Design the fork that carries a 47 kg camera head at sea. Origin: head's centre; x right along the tilt axis, y back, z up.

- Head: ball Ø584, flat at x = ±188.
- Collar below: face Ø254 at z = -379, spigot Ø195.85 x 9, O-ring; twelve M6 on Ø240 from 0°, Ø6 dowel on Ø216 at 15°.
- Tilt housings, from outside: spigot Ø99.92 with O-ring, seat x = ±211, body Ø178 (right) or Ø158 (left); eight M5 on Ø144 from 22.5°, Ø5 dowel (right: back, left: front).
- Covers at x = ±267: M4 at R108.5 (24, 57, 90, 123, 156°), y = ±103 (z = -28, -100, -172, -244), R276 (-101, -90, -79°).
- Left arm, at x = -211: board, M3 82 x 74 about z = -150; M4 at y = ±56, z = -195 and y = 0, z = -210.

Cables run from collar to left arm, and one from there to the right arm. Two M8 eyes lift 110 kg. Wind: 270 N. Sixty yearly.

One hollow piece has to be structure, cable duct and sealed box. At 60 a year that is a sand casting in A356, cast on its side round one core, machined at its joints and painted.

The throat has a radius of 296 mm and the arms stand 382 mm apart. That leaves 4 mm under the ball and 3 mm beside it at the parting line, and the draft opens both toward front and back.

Walls are 6 mm. Metal is added where screws go: a 19 mm foot, Ø160 bosses 20 mm thick for the tilt housings, and a rim 12 wide and 13 thick for each cover. Small bosses carry the board and fittings.

Loads are low. Wind, taken at the head's centre, gives 270 x 0.379 = 102 N m at the foot, at most 142 N on one M6 screw. Each lifting eye takes 540 N. Two pads with M5 holes stand on the right arm's front.

The part in CadQuery (millimetres):

```python
"""Yoke."""

import math
import cadquery as cq

HEIGHT = 1100
BALL_R = 292
TILT_Z = HEIGHT - BALL_R
DRAFT = math.tan(math.radians(1.1))  # on cast walls along the pull
SLIDE_PLAY = 0.03
DOWEL_GRIP = 0.03
DOWEL_DEPTH = 7
HOLE_CHAMFER, CAST_FILLET = 0.3, 3
RING_MOUTH = (0.9, 30)
FAR = 1000
PITCH = {3: 0.5, 4: 0.7, 5: 0.8, 6: 1, 8: 1.25, 10: 1.5}
FLANGE_D = 254
FOOT_Z = 429
NECK_CIRCLE = 240
FOOT_BORE = 196
FOOT_T = 19
FOOT_DOWEL_CIRCLE = 216
YOKE_R, YOKE_HALF, YOKE_EDGE = 388, 109, 2
ARM_IN, ARM_OUT, ARM_R_IN, ARM_R_OUT = 191, 267, 122, 115
THROAT_R, THROAT_CORNER = 296, 8
FOOT_RIM, FOOT_LEAN, FOOT_CONE, FOOT_BLEND = 7, 18, 62, 25
EYE_X, EYE_SEAT, EYE_SEAT_D = 233, 116, 22
EYE_SHANK = 13
ARM_PAD_X, ARM_PAD_Z, ARM_PAD_SIZE, ARM_PAD_HOLES = 230, (-111, -196), (66, 26, 2.5), 50
YOKE_WALL, ARM_RIM_W, ARM_RIM_T, ARM_PAD_BACK, EYE_BOSS = 6, 12, 13, 6, 92
ARM_BORE, ARM_BOSS_D, ARM_SEAT, HOUSING_CIRCLE = 100, 160, 211, 144
ARM_BOARD_AT, COUPLERS_AT, ARM_EARTH_AT, SMALL_BOSS_D = (0, -150), ((-56, -195), (56, -195)), (0, -210), 12  # inside the left arm
COVER_SCREW_R, COVER_SCREW_ANGLES = 108.5, (24, 57, 90, 123, 156)
COVER_SCREW_X, COVER_SCREW_ROWS = 103, (-28, -100, -172, -244)
COVER_FOOT_R = 276
COVER_FOOT_ANGLES = (-101, -90, -79)


def corners(x, y):
    """The four corners of a rectangle x by y about the origin."""
    return [(i * x / 2, j * y / 2) for i in (-1, 1) for j in (-1, 1)]


DRIVE_BOARD_HOLES = corners(82, 74)


def right(x):
    return cq.Workplane(cq.Plane((x, 0, 0), (0, 1, 0), (1, 0, 0)))


def left(x):
    return cq.Workplane(cq.Plane((-x, 0, 0), (0, -1, 0), (-1, 0, 0)))


def front(y):
    return cq.Workplane("XZ", origin=(0, -y, 0))


def level(z):
    return cq.Workplane("XY", origin=(0, 0, z))


def polar(r, angle):
    return r * math.cos(math.radians(angle)), r * math.sin(math.radians(angle))


def ring(d, count, start=0):
    """Places evenly spaced on a circle of diameter d."""
    return [polar(d / 2, start + 360 * k / count) for k in range(count)]


def shifted(places, by):
    return [(x + by[0], y + by[1]) for x, y in places]


def hole_shape(d, drill_d, depth, extra):
    """A blind hole from the origin that runs depth along z (against it, if negative), drilled deeper by extra."""
    r, core, way = d / 2, drill_d / 2, math.copysign(1, depth)
    end = abs(depth)
    point = core / math.tan(math.radians(59))
    profile = [
        (0, 0), (r + HOLE_CHAMFER, 0), (r, HOLE_CHAMFER), (r, end),
        (core, end), (core, end + extra), (0, end + extra + point),
    ]
    return (
        cq.Workplane("XZ")
        .polyline([(x, way * z) for x, z in profile])
        .close()
        .revolve(360, (0, 0), (0, 1))
        .val()
    )


def tapped(m, depth):
    return hole_shape(m, round(m - PITCH[m], 1), depth, 2.5 * PITCH[m])


def reamed(d, depth):
    return hole_shape(d, round(d - 0.2, 1), depth, 1)


def drill(face, places, hole):
    """The metal that a pattern of equal holes takes away."""
    return face.pushPoints(places).eachpoint(lambda loc: hole.moved(loc), True)


def bore_mouth(start, into, d, size, angle):
    """The lead-in of a bore whose mouth is at start, the metal lying in the direction into."""
    depth = 2 * size / math.tan(math.radians(angle))
    return cq.Workplane(obj=cq.Solid.makeCone(d / 2 + size, d / 2 - size, depth, cq.Vector(*start), cq.Vector(*into)))


FOOT = FOOT_Z - TILT_Z
COVER_PLACES = [*(polar(COVER_SCREW_R, a) for a in COVER_SCREW_ANGLES), *((i * COVER_SCREW_X, y) for i in (-1, 1) for y in COVER_SCREW_ROWS),
                *(polar(COVER_FOOT_R, a) for a in COVER_FOOT_ANGLES)]
HOUSING_PLACES, HOUSING_DOWEL_PLACES = ring(HOUSING_CIRCLE, 8, 22.5), ring(HOUSING_CIRCLE, 1)
NECK_PLACES, FOOT_DOWEL_PLACES = ring(NECK_CIRCLE, 12), ring(FOOT_DOWEL_CIRCLE, 1, 15)
ARM_BOARD_PLACES = shifted(DRIVE_BOARD_HOLES, ARM_BOARD_AT)
ARM_FITTING_PLACES = [*COUPLERS_AT, ARM_EARTH_AT]
SMALL_BOSSES = ARM_BOARD_PLACES + ARM_FITTING_PLACES
EYE_PLACES = [(-EYE_X, 0), (EYE_X, 0)]
ARM_PAD_PLACES = [(ARM_PAD_X, z) for z in ARM_PAD_Z]
ARM_PAD_TAP_PLACES = [(ARM_PAD_X + i * ARM_PAD_HOLES / 2, z) for i in (-1, 1) for z in ARM_PAD_Z]


def arm_radius(x):
    """The arm's top is a cone about the tilt axis."""
    return ARM_R_IN + (ARM_R_OUT - ARM_R_IN) * (x - ARM_IN) / (ARM_OUT - ARM_IN)


def arm_outline(face, inset=0):
    """The arm's outer face, which the cover shares."""
    half, top, bottom = YOKE_HALF - inset, ARM_R_OUT - inset, math.sqrt(YOKE_R**2 - ARM_OUT**2) - inset
    shoulder, heel = math.sqrt(top**2 - half**2), -math.sqrt(bottom**2 - half**2)
    return (
        face.moveTo(half, shoulder)
        .threePointArc((0, top), (-half, shoulder))
        .lineTo(-half, heel)
        .threePointArc((0, -bottom), (half, heel))
        .close()
    )


def drafted_slab(half, depth):
    """The room between two faces at x = ±half, which close in from the parting at y = 0 to y = ±depth (or open, if depth is negative)."""
    end, y = half - depth * DRAFT, abs(depth)
    return (
        level(-FAR / 2)
        .polyline([(half, 0), (end, y), (-end, y), (-half, 0), (-end, -y), (end, -y)])
        .close()
        .extrude(FAR)
    )


def yoke_throat(grow=0):
    """The gap in which the head swings, with draft to both faces."""
    r, depth = THROAT_R + grow, 2 * YOKE_HALF
    heel = -math.sqrt(r**2 - (ARM_IN + grow) ** 2)
    return (
        cq.Workplane("XY")
        .polyline([(0, -depth), (r + depth * DRAFT, -depth), (r, 0), (r + depth * DRAFT, depth), (0, depth)])
        .close()
        .revolve(360, (0, 0), (0, 1))
        .intersect(drafted_slab(ARM_IN + grow, -depth))
        .edges()
        .filter(lambda e: abs(e.Center().z - heel) < THROAT_CORNER and 1 < abs(e.Center().y) < depth - 1)
        .fillet(THROAT_CORNER + grow)
    )


def yoke_form(inset, reach, edge):
    """The U: a slice of a sphere, with a cone about the tilt axis on top, out to x = ±reach, its front and back edges rounded."""
    half = YOKE_HALF - inset
    root = ARM_IN - YOKE_WALL
    ends = [(reach, arm_radius(reach) - inset), (root, arm_radius(root) - inset)]
    top = (
        cq.Workplane("XY")
        .polyline([(reach, 0), *ends, *((-x, r) for x, r in ends[::-1]), (-reach, 0)])
        .close()
        .revolve(360, (0, 0), (1, 0))
    )
    return (
        cq.Workplane("YZ")
        .sphere(YOKE_R - inset)
        .intersect(cq.Workplane("XY").rect(2 * reach, 2 * half).extrude(-YOKE_R))
        .union(top)
        .intersect(cq.Workplane("XY").box(FAR, 2 * half, FAR))
        .cut(yoke_throat(inset))
        .faces("<Y or >Y")
        .edges()
        .filter(lambda e: e.Center().z < 0 and abs(e.Center().x) < reach - 1)
        .fillet(edge)
    )


def foot_cone():
    """The cone above the foot, blended into the yoke's front and back faces."""
    radii = FLANGE_D / 2, FLANGE_D / 2 - FOOT_CONE * math.tan(math.radians(FOOT_LEAN))
    cone = cq.Workplane(obj=cq.Solid.makeCone(*radii, FOOT_CONE, cq.Vector(0, 0, FOOT + FOOT_RIM), cq.Vector(0, 0, 1)))
    return (
        level(FOOT + FOOT_RIM)
        .rect(2 * FLANGE_D, 2 * YOKE_HALF)
        .extrude(FOOT_CONE + FOOT_RIM)
        .union(cone)
        .edges("%HYPERBOLA")
        .fillet(FOOT_BLEND)
        .intersect(cq.Workplane("YZ").sphere(YOKE_R - YOKE_EDGE))
        .union(cone)
    )


def yoke_skin():
    """The outside."""
    return (
        yoke_form(0, ARM_OUT, YOKE_EDGE)
        .cut(level(FOOT).rect(FAR, FAR).extrude(-FAR))
        .union(level(FOOT).circle(FLANGE_D / 2).extrude(FOOT_RIM))
        .union(foot_cone())
        .union(front(YOKE_HALF).pushPoints(ARM_PAD_PLACES).rect(*ARM_PAD_SIZE[:2]).extrude(ARM_PAD_SIZE[2]))
    )


def yoke_room():
    """The hollow that runs from the foot up both arms, with its openings and bosses."""
    room = (
        yoke_form(YOKE_WALL, ARM_OUT - ARM_RIM_T, CAST_FILLET)
        .cut(level(FOOT + FOOT_T).rect(FAR, FAR).extrude(-FAR))
        .union(level(FOOT).circle(FOOT_BORE / 2).extrude(FOOT_T))
    )
    for side in (right, left):
        room = (
            room.union(arm_outline(side(ARM_OUT - ARM_RIM_T), ARM_RIM_W).extrude(ARM_RIM_T))
            .cut(side(ARM_IN).circle(ARM_BOSS_D / 2).extrude(ARM_SEAT - ARM_IN))
            .union(side(ARM_IN).circle(ARM_BORE / 2).extrude(ARM_SEAT - ARM_IN))
        )
    return (
        room.cut(left(ARM_IN).pushPoints(SMALL_BOSSES).circle(SMALL_BOSS_D / 2).extrude(ARM_SEAT - ARM_IN))
        .cut(level(EYE_BOSS).pushPoints(EYE_PLACES).circle(EYE_SEAT_D / 2 + 1).extrude(ARM_R_IN - EYE_BOSS))
        .cut(
            front(YOKE_HALF - YOKE_WALL - ARM_PAD_BACK + 1)
            .pushPoints(ARM_PAD_PLACES)
            .rect(ARM_PAD_SIZE[0] + YOKE_WALL, ARM_PAD_SIZE[1] / 2)
            .extrude(ARM_PAD_BACK)
        )
    )


yoke = (
    yoke_skin()
    .cut(yoke_room())
    .cut(bore_mouth((0, 0, FOOT), (0, 0, 1), FOOT_BORE, *RING_MOUTH))
    .cut(bore_mouth((ARM_SEAT, 0, 0), (-1, 0, 0), ARM_BORE, *RING_MOUTH))
    .cut(bore_mouth((-ARM_SEAT, 0, 0), (1, 0, 0), ARM_BORE, *RING_MOUTH))
    .cut(level(EYE_SEAT).pushPoints(EYE_PLACES).circle(EYE_SEAT_D / 2).extrude(ARM_R_IN - EYE_SEAT))
    .cut(drill(level(FOOT), NECK_PLACES, tapped(6, 12.5)))
    .cut(drill(level(FOOT), FOOT_DOWEL_PLACES, reamed(6 + SLIDE_PLAY, 9)))
)
for side in (right, left):
    yoke = (
        yoke.cut(drill(side(ARM_OUT), COVER_PLACES, tapped(4, -8.5)))
        .cut(drill(side(ARM_SEAT), HOUSING_PLACES, tapped(5, -12.5)))
        .cut(drill(side(ARM_SEAT), HOUSING_DOWEL_PLACES, reamed(5 - DOWEL_GRIP, -DOWEL_DEPTH)))
    )
yoke = (
    yoke.cut(drill(left(ARM_SEAT), ARM_BOARD_PLACES, tapped(3, -7.5)))
    .cut(drill(left(ARM_SEAT), ARM_FITTING_PLACES, tapped(4, -9.5)))
    .cut(drill(level(EYE_SEAT), EYE_PLACES, tapped(8, -EYE_SHANK - 2)))
    .cut(drill(front(YOKE_HALF + ARM_PAD_SIZE[2]), ARM_PAD_TAP_PLACES, tapped(5, -8)))
)

result = yoke
```
